A corrugated conduit, 18 mm across, runs along the outside of a robot's upper arm, and we need a holder for it. The arm is a painted round tube of 80 mm diameter. The conduit must lie parallel to it, with its centre 60 mm from the tube's axis. Power leads run inside the tube, so don't put any holes in it. The conduit flexes with every stroke of the elbow; it must not slide or turn in the holder, and the holder must not creep round the tube. Technicians have to be able to take the conduit out sideways, with its plugs on, while the holder stays where it is. The holder's place along and round the tube is set at assembly. Clinic air, some massage oil. 400 a year.

With no holes allowed in the tube, two cable ties hold the saddle. They pass through curved tunnels in its foot, 7 mm apart, so they cannot slip off and they resist tilting. The foot is 16 mm wide and hollowed to the tube's 40 mm radius.

Curved tunnels would need a complicated mould, which 400 a year do not justify. So it is printed in PA12, which is also tough enough for the ears to bend a little as the screws are tightened.

The conduit lies in an 18.1 mm bore with a 3 mm wall. The outer half of the bore is a separate cap. Each side has an ear, 8.8 mm thick and reaching 19 mm from the conduit's centre, where an M3 x 12 screw and nut close a 0.8 mm slit and draw the cap onto the conduit. Block and cap are printed in one piece, standing along the tube's axis, so the ears bend within the layers and do not peel them apart. A strip 3 mm wide and 1 mm thick, across the ends of the ears on one side, keeps each cap with its block. It lies outside the slit, and is cut off flush with a knife before the saddle is fitted, so nothing is left in the slit to stop it closing.

With both screws out, the cap lifts off and the conduit comes out sideways, while the holder stays on the tube. A built-in hinge in place of the second screw would not allow that. The cap would have to swing about 60° to let 18 mm through, but a 0.8 mm slit behind the hinge shuts at about 20°; at 60° a web 1 mm thick and 0.8 mm long would stretch by some 65%, and printed PA12 breaks at about 20%.

CAD program (FreeCAD, mm):

```python
"""Upper saddle: a block and its cap, as printed, with the strip that is cut off before fitting."""

import math
import FreeCAD as App
import Part
from FreeCAD import Vector

UPPER_R = 40
CONDUIT_D, SADDLE_W, TIE, TIE_PITCH = 18, 16, (4, 1.2), 7  # the conduit is corrugated, and drawn smooth
SADDLE = dict(foot=16, wall=3, slit=0.8, strip=(3, 1), ear=(8.8, 19), screw_y=15, screw=(3, 12))
UPPER_SADDLES = dict(r=UPPER_R, out=60)
CLEAR = {2: 2.4, 2.5: 2.9, 3: 3.4, 4: 4.5, 5: 5.5, 6: 6.6, 8: 9}
Z = Vector(0, 0, 1)


def polar(r, angle):
    return r * math.cos(math.radians(angle)), r * math.sin(math.radians(angle))


def tie_loop(s, grow):
    """The way of a tie round the tube and over the saddle's foot, so much further out."""
    crest, r0 = 4, 10
    shift = s["r"] + crest - r0
    turn = math.degrees(math.acos((s["r"] - r0) / shift))
    (ax, ay), (bx, by) = polar(s["r"] + grow, turn), polar(r0 + grow, turn)
    a1, a2 = Vector(ax, ay, 0), Vector(ax, -ay, 0)
    b1, b2 = Vector(shift + bx, -by, 0), Vector(shift + bx, by, 0)
    return Part.Face(Part.Wire([
        Part.Arc(a1, Vector(-s["r"] - grow, 0, 0), a2).toShape(),
        Part.LineSegment(a2, b1).toShape(),
        Part.Arc(b1, Vector(s["r"] + crest + grow, 0, 0), b2).toShape(),
        Part.LineSegment(b2, a1).toShape(),
    ]))


def saddle_screw_places(s):
    return [Vector(s["out"] + SADDLE["ear"][0] / 2, side * SADDLE["screw_y"], 0) for side in (-1, 1)]


def tie_band(s, width, thick):
    outer = tie_loop(s, thick).extrude(Vector(0, 0, width))
    inner = tie_loop(s, 0).extrude(Vector(0, 0, width))
    return outer.cut(inner).translated(Vector(0, 0, -width / 2))


def slab(x, y, length, width):
    """A box over the full width of the saddle, from its low corner."""
    return Part.makeBox(length, width, SADDLE_W, Vector(x, y, -SADDLE_W / 2))


def disc(x, radius, start, sweep=360):
    """A cylinder over the full width of the saddle, that begins at the start angle."""
    base = Vector(x, 0, -SADDLE_W / 2)
    return Part.makeCylinder(radius, SADDLE_W, base, Z, sweep).rotated(base, Z, start)


s = UPPER_SADDLES
out = s["out"]

r, bore, (thick, reach) = CONDUIT_D / 2 + SADDLE["wall"], CONDUIT_D / 2 + 0.05, SADDLE["ear"]
strip, slit = SADDLE["strip"], SADDLE["slit"]

part = slab(0, -SADDLE["foot"] / 2, out, SADDLE["foot"]).multiFuse([
    disc(out, r, -90, 180),
    slab(out - r, -r, r, 2 * r),
    slab(out - thick / 2, -reach, thick, 2 * reach),  # an ear on each side
    slab(out - strip[0] / 2, -reach - strip[1], strip[0], reach + strip[1]),  # its end, past the slit, is the strip
]).removeSplitter()

part = part.cut(disc(out, bore, 90))
part = part.cut(slab(out - slit / 2, -reach, slit, 2 * reach))  # parts the cap from the block
part = part.cut(disc(0, s["r"], 180))

for p in saddle_screw_places(s):
    part = part.cut(Part.makeCylinder(CLEAR[SADDLE["screw"][0]] / 2, thick, p, Vector(-1, 0, 0)))

band = tie_band(s, TIE[0] + 0.6, TIE[1] + 0.6)
for z in (-TIE_PITCH / 2, TIE_PITCH / 2):  # tunnels for the ties
    part = part.cut(band.translated(Vector(0, 0, z)))

result = part.removeSplitter()
Part.show(result)
```
